I need the inner pole of a permanent-magnet holding brake. It carries the magnetic flux and is one of the two faces that the armature closes on. Heights are from its seat in the brake cover.

The seat is a 70 mm recess, 1.5 mm deep. Four countersunk M3 screws come through it on a 38 mm circle, on the diagonals, and enter by 5 mm. A ring magnet (64 x 46 x 1.5) is bonded on from 4.5 to 6 mm height. Above it follow an outer pole and a coil of 44.4 mm bore, from 10 to 19 mm. The outer pole has a 4 mm wide lead slot at the top, and this part must line up with it for bonding. The armature closes at 19.5 mm height; both poles together pull about 1,000 N. A steel hub 24 mm across turns in the middle. The faces rub dry when the brake is run in. Quantity: 20,000 a year.

Flux and friction share this piece, so it is soft iron with a hard face. Pressing and sintering gives the flanged ring directly; the pole face is then ground and nitrocarburised. The pores must stay free of oil, or friction drops.

The flange is 69.8 mm across, 0.2 mm under its recess, and 4.5 mm thick. A 0.5 mm step, 45.8 mm across, centres the magnet. The pole is 44 mm outside, which leaves the coil 0.2 mm all round. Its 32 mm bore keeps 4 mm of air to the steel hub, so less flux leaks there.

The resulting 6 mm wall takes the M3 threads with 1.5 mm of iron on each side. They are tapped 6 mm deep for 5 mm of screw. A 1 mm chamfer and its 0.2 mm land narrow the face to 4.8 mm and gather the flux. A 4 mm notch in the flange's rim lines the part up with the lead slot.

The part in CadQuery (millimetres):

```python
"""Inner pole."""

import cadquery as cq

FRAME = 86
LEAD_IN = 0.5
BRAKE_SEAT_D = 70
BRAKE_SEAT_PLAY = 0.2
BRAKE_PCD = 38
MAGNET_PLAY = 0.2
BRAKE_FLANGE_D, BRAKE_FLANGE_T = BRAKE_SEAT_D - BRAKE_SEAT_PLAY, 4.5
BRAKE_TAPPED, BRAKE_DRILLED, BRAKE_TAP_DRILL = 6, 7.5, 2.5
INNER_POLE_D, INNER_POLE_BORE = 44, 32
BRAKE_D = 72
RING_MAGNET_BORE = 46
MAGNET_STEP = 0.5
POLE_FACE = 19.5
INNER_POLE_CHAMFER = 1
LEAD_SLOT_W = 4
LEAD_SLOT_R = 0.5
FLANGE_NOTCH_AT = 33
LAND = 0.2  # the flat that ends each pressed chamfer
BRAKE_SCREW = (3, 8, 6.72, 2)  # ISO 10642: thread, length, head, hexagon socket


def lead_slot(floor):
    """A slot in the top of both poles, from the radius of its floor outward."""
    return (
        cq.Workplane("XY")
        .center(0, (floor + BRAKE_D) / 2)
        .rect(LEAD_SLOT_W, BRAKE_D - floor)
        .extrude(FRAME, both=True)
        .edges("|Z")
        .fillet(LEAD_SLOT_R)
    )


def pole_chamfer(bore, face, size):
    """Corners of the pressed chamfer and its land, from a pole's face into its bore."""
    return [(bore + LAND + size, face), (bore + LAND, face - size), (bore, face - size)]


def inner_pole_blank(stock=0):
    """Flange and centre pole. The flange lies in the cover's recess, and its notch clocks it to the outer pole for bonding."""
    step, rim = (RING_MAGNET_BORE - MAGNET_PLAY) / 2, BRAKE_FLANGE_D / 2
    bore, face, t = INNER_POLE_BORE / 2, POLE_FACE + stock, BRAKE_FLANGE_T
    return (
        cq.Workplane("XZ")
        .polyline([
            (bore, 0), (rim - LAND - LEAD_IN, 0), (rim - LAND, LEAD_IN), (rim, LEAD_IN), (rim, t), (step, t), (step, t + MAGNET_STEP),
            (INNER_POLE_D / 2, t + MAGNET_STEP), (INNER_POLE_D / 2, face), *pole_chamfer(bore, face, INNER_POLE_CHAMFER + stock),
        ])
        .close()
        .revolve(360, (0, 0, 0), (0, 1, 0))
        .cut(lead_slot(FLANGE_NOTCH_AT))
    )


def brake_holes(diameter, depth):
    """The brake's four screw holes, from the flange's face up into the pole."""
    return cq.Workplane("XY").polarArray(BRAKE_PCD / 2, 45, 360, 4).circle(diameter / 2).extrude(depth)


result = (
    inner_pole_blank()
    .cut(brake_holes(BRAKE_SCREW[0], BRAKE_TAPPED))  # M3
    .cut(brake_holes(BRAKE_TAP_DRILL, BRAKE_DRILLED))
)
```
